This is the upper skin on the door side of a truck cab, from the belt line to the roof. Take the middle of the belt line as datum, forward and up.

The cab is 1980 mm long, and the roof lies 890 mm up. Roll-over posts, 180 mm square, stand just inside the skin, from 806 to 986 mm at each end, and carry all crash loads. The doorway runs from 80 to 800 mm forward and up to 800 mm high; a foam seal needs a flat land 30 mm wide round it. The door's hinge is welded on over the front post. Behind the door, a glass pane of 770 x 670 mm with 85 mm corners is glued on from outside, its centre 440 mm to the rear and 410 mm up. One a truck, 150 a year.

The posts take the crash loads, so this is a skin that must stay flat for a seal and a glued pane. I make it from 4 mm S355 sheet, laser cut in one piece: 1980 mm long and 890 mm high, with the doorway cut up from its lower edge.

The window is 720 x 620 mm with 60 mm corners. That leaves a 25 mm land for glue all round the glass. Its rear edge stays 6 mm clear of the rear post, so the post does not narrow the view.

What remains has enough width for its work. Between window and doorway there is 160 mm, room for the glue and the seal side by side. Above the doorway 90 mm is left, of which the seal's land takes 30 mm. The front strip, 190 mm wide, covers the post and backs the hinge.

With one sheet, only the seam at the belt line crosses the seal's land, and that one has to be ground flush.

The part in FreeCAD (millimetres):

```python
"""Cab inner frame.

x points forward from the cab's middle, y is the height above the ground, and z points out of the cab.
The middle of the belt line lies at x = 0, y = 5450.
"""

import FreeCAD as App
import Part
from FreeCAD import Vector

DECK_Z = 4558

CAB_X = (7270, 9250)
CAB_BELT = 5450
CAB_TOP = 6340
CAB_T = 4
CAB_FLOOR_T = 30
CAB_FOOT_T = 50
CAB_Z = DECK_Z + CAB_FOOT_T + CAB_FLOOR_T
CAB_LONG = CAB_X[1] - CAB_X[0]
PANE_Z = 5860
PANE_H = 620
SIDE_PANE = 720
PANE_X = 440
DOORWAY_X = (PANE_X - 360, PANE_X + 360)
DOORWAY_Z = (CAB_Z + 75, 6250)

t = CAB_T
(rear, front), half = DOORWAY_X, CAB_LONG / 2

side = Part.makeBox(CAB_LONG, CAB_TOP - CAB_BELT, t, Vector(-half, CAB_BELT, -t / 2))
doorway = Part.makeBox(front - rear, DOORWAY_Z[1] - CAB_BELT, t, Vector(rear, CAB_BELT, -t / 2))

window = Part.makeBox(SIDE_PANE, PANE_H, t, Vector(-PANE_X - SIDE_PANE / 2, PANE_Z - PANE_H / 2, -t / 2))
corners = [e for e in window.Edges if e.BoundBox.ZLength > t / 2]
window = window.makeFillet(60, corners)

result = side.cut(doorway).cut(window)
Part.show(result)
```
